A flexible lead of bare copper strands, 5.4 mm² in all, must be joined to the lug of a diode that spins with an alternator rotor. You are designing the end fitting.

The lug is an upright copper flat, 5.9 wide, 7 high and 1.2 thick, with a 3 mm hole in its middle. The lead leaves horizontally, along the lug's width, and should run nearly in line with it. The joint is soldered with tin-silver, which melts at 221 °C, but the solder must not be left to carry the lead's pull, 19 N at overspeed, and must stay out of the strands. Silicone sleeving is pushed over the fitting from the lead's side and laps it by 7.5 mm.

Continuous current is 40 A rms. Keep the fitting within 20 mm of length. Yearly need: 120,000.

One piece of soft copper tube can be both crimp and tab, so nothing has to be joined between them. Tube of 4.4 by 0.5 has 6.1 mm² of wall, more than the strands.

The barrel is 6 long with a 3.4 bore. Over 4 mm it is crimped to 2.7, an area of 5.7 mm² closed on 5.4 of copper. The other end is pressed shut into a tab 6 long, 6.6 wide and 1 thick, which covers the lug's width and keeps solder away from the strands. Between them, 5.3 mm of run-out lets the tube return to round; the whole is 17.3 long.

The tab is pressed to one side, so the barrel's axis lies only 0.6 from the lug's mid-plane. A dimple of 2.8 diameter, 0.5 high, sits in the lug's hole and takes the 19 N. Tin helps the soldering.

CAD program (CadQuery, mm):

```python
"""Ferrule. As set: the barrel crimped on the strands, and the flat dimpled into the lug."""

from math import atan2, cos, pi, sin, sqrt
import cadquery as cq

PIN_D = 3
LUG_W = 1.96 * PIN_D
RUN_OUT = 1.2  # a pressed flat is round again after so many diameters
FERRULE_D, FERRULE_WALL, FERRULE_FLAT = 4.4, 0.5, 6
FERRULE_BORE = FERRULE_D - 2 * FERRULE_WALL
FERRULE_BARREL, CRIMP_L, CRIMP_BORE = 6, 4, 2.7  # closed on 5.4 mm2 of strands
CRIMP_D = sqrt(FERRULE_D ** 2 - FERRULE_BORE ** 2 + CRIMP_BORE ** 2)
FERRULE_ROUND_X = FERRULE_FLAT + RUN_OUT * FERRULE_D  # the tube former's long run-out
FERRULE_L = FERRULE_ROUND_X + FERRULE_BARREL
FERRULE_W = pi * (FERRULE_D - FERRULE_WALL) / 2 + FERRULE_WALL
FERRULE_FACE = FERRULE_D / 2 - 2 * FERRULE_WALL  # from the barrel's axis to the face that lies on the lug
DIMPLE_D, DIMPLE_H = 2.8, 0.5  # pressed into the lug's hole, it takes the lead's pull off the solder


def run_out_bore(aside):
    """The bore's run-out, from a thin slot in the flat to the round barrel."""
    r = FERRULE_WALL / 20
    end = FERRULE_W / 2 - FERRULE_WALL
    straight = end - r

    def slot_point(y, z):
        return cq.Vector(FERRULE_FLAT, aside + y, z)

    def round_point(angle):
        return cq.Vector(FERRULE_ROUND_X, FERRULE_BORE / 2 * cos(angle), FERRULE_BORE / 2 * sin(angle))

    slot = [
        cq.Edge.makeLine(slot_point(r, 0), slot_point(r, straight)),
        cq.Edge.makeThreePointArc(slot_point(r, straight), slot_point(0, end), slot_point(-r, straight)),
        cq.Edge.makeLine(slot_point(-r, straight), slot_point(-r, -straight)),
        cq.Edge.makeThreePointArc(slot_point(-r, -straight), slot_point(0, -end), slot_point(r, -straight)),
        cq.Edge.makeLine(slot_point(r, -straight), slot_point(r, 0)),
    ]

    # the circle is divided at the same angles as the slot
    corner = atan2(straight, r)
    angles = [0, corner, pi - corner, pi + corner, 2 * pi - corner, 2 * pi]
    circle = [
        cq.Edge.makeThreePointArc(round_point(a), round_point((a + b) / 2), round_point(b))
        for a, b in zip(angles, angles[1:])
    ]

    sides = [cq.Face.makeRuledSurface(a, b) for a, b in zip(slot, circle)]
    ends = [cq.Face.makeFromWires(cq.Wire.assembleEdges(edges)) for edges in (slot, circle)]
    return cq.Workplane(obj=cq.Solid.makeSolid(cq.Shell.makeShell(sides + ends)))


def ferrule_blank():
    """A tube whose end is pressed shut to one side, so that the barrel lies in line with the lug."""
    aside = FERRULE_D / 2 - FERRULE_WALL
    run_out = FERRULE_ROUND_X - FERRULE_FLAT
    flat = (
        cq.Sketch()
        .rect(2 * FERRULE_WALL, FERRULE_W)
        .vertices()
        .fillet(FERRULE_WALL / 2)
        .moved(cq.Location((aside, 0, 0)))
    )
    tube = cq.Sketch().circle(FERRULE_D / 2).moved(cq.Location((0, 0, run_out)))
    flat_end = cq.Workplane("YZ", origin=(FERRULE_FLAT, 0, 0))
    round_end = cq.Workplane("YZ", origin=(FERRULE_ROUND_X, 0, 0))

    blank = (
        flat_end.placeSketch(flat, tube).loft()
        .union(cq.Workplane("YZ").placeSketch(flat).extrude(FERRULE_FLAT))
        .union(round_end.circle(FERRULE_D / 2).extrude(FERRULE_BARREL))
    )
    barrel_bore = (
        cq.Workplane("YZ", origin=(FERRULE_ROUND_X, 0, 0))
        .circle(FERRULE_BORE / 2)
        .extrude(FERRULE_BARREL)
    )
    return blank.cut(run_out_bore(aside)).cut(barrel_bore)


def crimp_ring(d, crimped):
    """The ring between a diameter and its crimped one, with 45 degree ends."""
    x = FERRULE_L - FERRULE_BARREL / 2
    top = CRIMP_L / 2
    base = top + (d - crimped) / 2
    return (
        cq.Workplane("XY")
        .polyline([(x - base, -d / 2), (x + base, -d / 2), (x + top, -crimped / 2), (x - top, -crimped / 2)])
        .close()
        .revolve(360, (0, 0, 0), (1, 0, 0))
    )


def dimple(y):
    """The dimple's cone, from a face at y towards the lug."""
    return cq.Workplane(
        obj=cq.Solid.makeCone(
            DIMPLE_D / 2,
            DIMPLE_D / 2 - DIMPLE_H,
            DIMPLE_H,
            pnt=cq.Vector(LUG_W / 2, y, 0),
            dir=cq.Vector(0, -1, 0),
        )
    )


result = (
    ferrule_blank()
    .union(crimp_ring(FERRULE_BORE, CRIMP_BORE))
    .cut(crimp_ring(FERRULE_D, CRIMP_D))
    .union(dimple(FERRULE_FACE))
    .cut(dimple(FERRULE_D / 2))
)
```
